Two of these, back to back, make the fixed mast of a cylinder lifter, up which a column rolls; the yearly need is 800. Heights are from the mast's foot and widths from the plane where the two meet. Rollers of 63.3 mm diameter, one pair above the other, run in each half between 8.5 and 35.5 mm out, with their axles from 266 to 1,815 mm high. They press fore and aft with about 470 N each and may have up to 1 mm of play. From 25.5 mm out inward their treads are coned, losing 1 mm of radius in every 6 mm, to follow the tapered flanges of a rolled 3 inch channel. The arms that carry them pass 38 mm out. Between 44 and 142 mm the foot passes through two base plates with openings 69.8 mm wide for the whole mast and 79.2 mm fore and aft. Pulley brackets stand on the top, with tabs that reach 56 mm down inside. The load tips the mast forward with 441 Nm.

A channel is both post and track: its flanges guide the rollers, and its web closes them in. The section is 76.2 × 36 mm with 6 mm walls, which leaves 64.2 mm between the flanges, or nominally 0.9 mm of roller play, and covers the rollers' full width.

Strength is ample. The pair has a section modulus of about 35,000 mm³, so 441 Nm gives 13 MPa.

The length of 1,905 mm follows from the top of the travel. The highest roller reaches 1,847 mm, and the brackets' tabs come down to 1,849 mm.

It is sawn from stock S355 section. The depth of a rolled 3 inch channel may be 2.4 mm over or 1.6 mm under, which alone puts the roller play anywhere from 3.3 mm down to 0.7 mm too tight, so ordinary stock can miss the 1 mm limit or jam the rollers. Its flanges may be 3.2 mm wider or narrower: at 32.8 mm they would neither cover the rollers nor fill the base, and at 39.2 mm they would foul the roller arms. The section must be bought with flanges 35.5 to 37 mm wide and 63.5 to 64.3 mm between them, measured 25.5 mm out, and each bar gauged for both along its length before it is sawn. Stock flanges vary too much for a close fit in the base, so the lowest 146 mm are milled to 34.5 mm. That gives 69 mm for the pair and 0.8 mm of side play, and the milling ends just above the upper plate.

The model, in FreeCAD:

```python
"""Mast channel."""

import FreeCAD as App
import Part
from FreeCAD import Vector

MAST_D, FLANGE, MAST_WALL, MAST_L = 76.2, 36, 6, 1905
FOOT_FLANGE, FOOT_L = 34.5, 146  # the flanges are milled to size where they stand in the base

# even walls; the rollers' cone leaves room for the flanges' taper
channel = Part.makeBox(MAST_D, FLANGE, MAST_L, Vector(-MAST_D / 2, 0, 0))
channel = channel.cut(
    Part.makeBox(
        MAST_D - 2 * MAST_WALL, FLANGE, MAST_L, Vector(-MAST_D / 2 + MAST_WALL, MAST_WALL, 0)
    )
)
channel = channel.cut(
    Part.makeBox(MAST_D, FLANGE, FOOT_L, Vector(-MAST_D / 2, FOOT_FLANGE, 0))
)

result = channel.removeSplitter()
Part.show(result)
```
